Seal the ends of a gripper's vacuum chamber. The chamber is a sawn aluminium profile, 130 × 70 mm outside with 4 mm corners, closed by a flat cover of the same outline at each end.

From the profile's centre: the hollow is 122 × 62 mm, with its corners cut off by 13 mm. From the top wall two ribs hang into it, 13 mm wide, at 18.5 mm on either side, down to 21 mm above centre. Four M5 screws pass at ±59 and ±29 mm. Each outer side has two round grooves along the profile, 3 mm wide and 1.5 mm deep, at 9 mm above and below centre.

The pressure inside is 0.6 bar below the air outside. The chamber has to keep half of that for 20 s with its supply shut, so leaks here count. Saw marks on the profile's ends must be bridged. There is some oil mist from the compressed air. With two ends per gripper, we need 1,000 a year.

Oil mist rules out natural rubber, so I choose NBR sheet. A flat outline with four holes is cut in one stroke of a steel-rule die.

The gasket covers the profile's whole end face, ribs included, and leaves the hollow open. No rubber edge hangs into the chamber, where the vacuum could draw it in. Along the walls the strip is 4 mm wide. Where it crosses the ends of the side grooves, 2.5 mm of that are clamped, which is still enough for 0.6 bar.

The screw holes are 5.5 mm. Between each hole and the hollow there are 3.6 mm of rubber, so a screw can't become a leak.

I take 1 mm sheet, squeezed to 0.85 mm. That is enough to fill saw marks. Thicker rubber would creep more under the screws and let them loosen.

The part in FreeCAD (millimetres):

```python
"""Cover gasket."""

import FreeCAD as App
import Part
from FreeCAD import Vector


class Sizes:
    """A set of named sizes."""

    def __init__(self, wide, high, wall, rib, ribs_at, corner):
        self.wide = wide
        self.high = high
        self.wall = wall
        self.rib = rib
        self.ribs_at = ribs_at
        self.corner = corner


CLEARANCE = {2: 2.4, 3: 3.4, 4: 4.5, 5: 5.5, 6: 6.6, 8: 9, 12: 13.5}
BODY = Sizes(wide=130, high=70, wall=4, rib=(13, 14), ribs_at=18.5, corner=12)
GASKET_THICK = 1


def cover_screws(z):
    return [Vector(x * (BODY.wide - BODY.corner) / 2, y * (BODY.high - BODY.corner) / 2, z) for x in (1, -1) for y in (1, -1)]


def rounded_plate(wide, high, radius, thick, x=0, y=0):
    """A plate on z = 0 with its middle at x, y and its upright edges rounded."""
    plate = Part.makeBox(wide, high, thick, Vector(x - wide / 2, y - high / 2, 0))
    upright = [e for e in plate.Edges if e.BoundBox.ZLength > thick / 2]
    return plate.makeFillet(radius, upright)


def chamber(thick):
    """The hollow across the profile, about the profile's middle, with its corners cut off and two ribs from the top wall."""
    x = BODY.wide / 2 - BODY.wall
    y = BODY.high / 2 - BODY.wall
    c = BODY.corner + 1
    points = [
        Vector(x, y - c, 0), Vector(x - c, y, 0),
        Vector(c - x, y, 0), Vector(-x, y - c, 0),
        Vector(-x, c - y, 0), Vector(c - x, -y, 0),
        Vector(x - c, -y, 0), Vector(x, c - y, 0),
    ]
    outline = Part.Face(Part.makePolygon(points + points[:1]))
    hollow = outline.extrude(Vector(0, 0, thick))
    ribs = [rounded_plate(BODY.rib[0], 2 * BODY.rib[1], 2, thick, side * BODY.ribs_at, BODY.high / 2) for side in (1, -1)]
    return hollow.cut(ribs)


def make_cover_gasket():
    gasket = rounded_plate(BODY.wide, BODY.high, 4, GASKET_THICK)
    gasket = gasket.cut(chamber(GASKET_THICK))
    holes = [Part.makeCylinder(CLEARANCE[5] / 2, GASKET_THICK, place) for place in cover_screws(0)]
    return gasket.cut(holes).removeSplitter()


result = make_cover_gasket()
Part.show(result)
```
